A sliding shaft links two pump diaphragms and tells the air valve when to reverse. It runs in a sleeve of 19.10 mm bore that reaches 44.1 mm either side of the middle, with a 21 mm mouth 1.5 mm deep at each end, and moves 16 mm each way. Seal rings 2.3 mm wide grip it at 16 and 35 mm either side. Between the inner rings, an exhaust gallery extends to 13 mm; beyond each inner ring, a pilot gallery spans 19 to 27 mm. The shaft must join pilot to exhaust only within the last 4 mm of travel, without harming the rings. At mid stroke a 20 mm disc spring seats 59 mm from the middle at each end, and a 3/8-16 stud enters 13 mm. Pull reaches 9.1 kN. Air may be damp. The pump line takes 4,000 shafts a year.

Damp air and sliding seals call for a smooth, rust-resistant surface, so the shaft is 303 stainless steel, 118 mm long. It is ground to 19.03 mm, which leaves 0.07 mm of play in the sleeve. Long tapers, 2 mm by 0.7 mm, let the ends enter the rings without cutting them.

Four flutes at mid length act as the pilot valve. Each is 0.7 mm deep and reaches 5.4 mm either side of the middle at the surface. Its end meets the pilot gallery at 19 mm after 13.6 mm of travel, so the vent opens 2.4 mm before the stop. The round-ended flutes meet the surface at about 40°, and their edges are drawn sharp. To spare the rings, these edges must be rounded to 0.3 mm and polished.

Each end is tapped 18 mm deep for the stud. The wall round the thread is the weakest section: 9.1 kN over 213 mm² gives 43 MPa.

The part in CadQuery (millimetres):

```python
"""Shaft."""

import math
import cadquery as cq

INCH = 25.4
STOCK = 1.5  # the hole's cutter stands out this far past the end face
UNC_3_8 = (3 / 8 * INCH, INCH / 16, 8)
JOINT_X = 58
PAD_RISE = 6
SPIGOT_H = 2.8
INNER_T = 2.5
DISC_T = 1.1
STUD_TAP = 18
STUD_DRILL = 20.5
OUTER_X = JOINT_X + PAD_RISE + SPIGOT_H / 2
INNER_X = OUTER_X - SPIGOT_H - INNER_T
SHAFT_X = INNER_X - DISC_T
SLEEVE_BORE = 3 / 4 * INCH + 0.05
SHAFT_PLAY = 0.07
SHAFT_D = SLEEVE_BORE - SHAFT_PLAY
FLUTES, FLUTE_RUN, FLUTE_R, FLUTE_DEPTH = 4, 7, 3, 0.7
LEAD_R = 0.7
LEAD_L = 2


def turned(points):
    """The outline (x, z) revolved."""
    return cq.Workplane("XZ").polyline(points).close().revolve(360, (0, 0, 0), (0, 1, 0))


def tapped(thread, depth, drilled, point=0):
    """A tapped hole down from z = 0; point is the height of the drill's tip."""
    major, core = thread[0] / 2, thread[2] / 2
    return turned([(0, STOCK), (0, -drilled - point), (core, -drilled), (core, -depth), (major, -depth), (major, STOCK)])


def point_of(d):
    return d / 2 * math.tan(math.radians(20))


r = SHAFT_D / 2
shaft = turned([(0, -SHAFT_X), (r - LEAD_R, -SHAFT_X), (r, LEAD_L - SHAFT_X), (r, SHAFT_X - LEAD_L), (r - LEAD_R, SHAFT_X), (0, SHAFT_X)])

stud_hole = tapped(UNC_3_8, STUD_TAP, STUD_DRILL, point_of(UNC_3_8[2])).translate((0, 0, SHAFT_X))
shaft = shaft.cut(stud_hole).cut(stud_hole.mirror("XY"))

# shallow pilot flutes, which bridge an inner ring at each end of the stroke
half_run = FLUTE_RUN / 2
diagonal = FLUTE_R * math.sqrt(0.5)
flute = (
    cq.Workplane("XZ")
    .moveTo(0, -half_run - FLUTE_R)
    .threePointArc((diagonal, -half_run - diagonal), (FLUTE_R, -half_run))
    .lineTo(FLUTE_R, half_run)
    .threePointArc((diagonal, half_run + diagonal), (0, half_run + FLUTE_R))
    .close()
    .revolve(360, (0, 0, 0), (0, 1, 0))
)
flutes = (
    cq.Workplane("XY")
    .polarArray(r - FLUTE_DEPTH + FLUTE_R, 180 / FLUTES, 360, FLUTES)
    .eachpoint(lambda loc: flute.val().moved(loc))
)
shaft = shaft.cut(flutes)

result = shaft
```
